- Ties together the tops of three posts at one corner of a propeller guard, so that they lean as one when something hits them.
- Datum: motor axis, x outward.
- Post axes at 75.5 mm radius, at -45°, 0° and 45°. The posts are 5 mm in diameter with M3 threads; the screws are 8 mm long with 5.7 mm heads.
- A straight rail, 1.5 mm thick, lies on top of this part at each end post, under the same screw. At least 4 mm of thread must engage.
- The propeller's tips sweep 65 mm radius just below. Leave at least 5 mm in plan.
- Worst load: 25 N inward, midway between two posts.
- Flown by pupils in dry gyms and yards. The aircraft is short of mass in hand.
- No moulds and no carbon laminate. 2,000 a year.

A quarter ring is the shortest shape that follows the propeller and meets all three posts. It runs on their 75.5 mm radius and is 3.6 mm wide.

Neighbouring posts are 57.8 mm apart. 25 N between them gives at most 361 N mm, and 361 / 3.24 mm³ is 111 MPa. That is close to what phenolic sheet bears before it breaks, so the arc is aluminium 7075-T6, with a margin of more than four for harder knocks. At 1.5 mm thick it weighs about 2 g.

At the end posts, arc and rail together take 3 mm of the 8 mm screw, which leaves 5 mm in the thread.

Each post has a round eye of 6.6 mm, wider than the screw head, with a 3.2 mm hole. The eyes come closest to the propeller, 7.2 mm in plan. Where they join the narrow band, 3 mm radii avoid a notch. The part is laser-cut, deburred and anodised black.

CAD program (CadQuery, mm):

```python
"""Guard arc."""

import math
import cadquery as cq

M3_CLEAR = 3.2
GUARD_R = 75.5
GUARD_FAN = 45
GUARD_T = 1.5
ARC_W = 3.6
EYE_D = 6.6
GUSSET_R = 3


def polar(radius, angle):
    return radius * math.cos(math.radians(angle)), radius * math.sin(math.radians(angle))


def guard_posts():
    """A workplane with a point at each of a corner's posts."""
    return cq.Workplane("XY").polarArray(GUARD_R, -GUARD_FAN, 2 * GUARD_FAN, 3)


def guard_band():
    """The quarter ring that runs through a corner's posts."""
    inner = GUARD_R - ARC_W / 2
    outer = GUARD_R + ARC_W / 2
    return (
        cq.Workplane("XY")
        .moveTo(*polar(inner, -GUARD_FAN))
        .threePointArc((inner, 0), polar(inner, GUARD_FAN))
        .lineTo(*polar(outer, GUARD_FAN))
        .threePointArc((outer, 0), polar(outer, -GUARD_FAN))
        .close()
        .extrude(GUARD_T)
    )


def hollow_corner(edge):
    """Whether an upright edge is where the band meets an eye, which takes a radius."""
    center = edge.Center()
    return abs(abs(math.hypot(center.x, center.y) - GUARD_R) - ARC_W / 2) < 0.01


arc = (
    guard_band()
    .union(guard_posts().circle(EYE_D / 2).extrude(GUARD_T))
    .edges("|Z")
    .filter(hollow_corner)
    .fillet(GUSSET_R)
    .cut(guard_posts().circle(M3_CLEAR / 2).extrude(GUARD_T))
)

result = arc
```
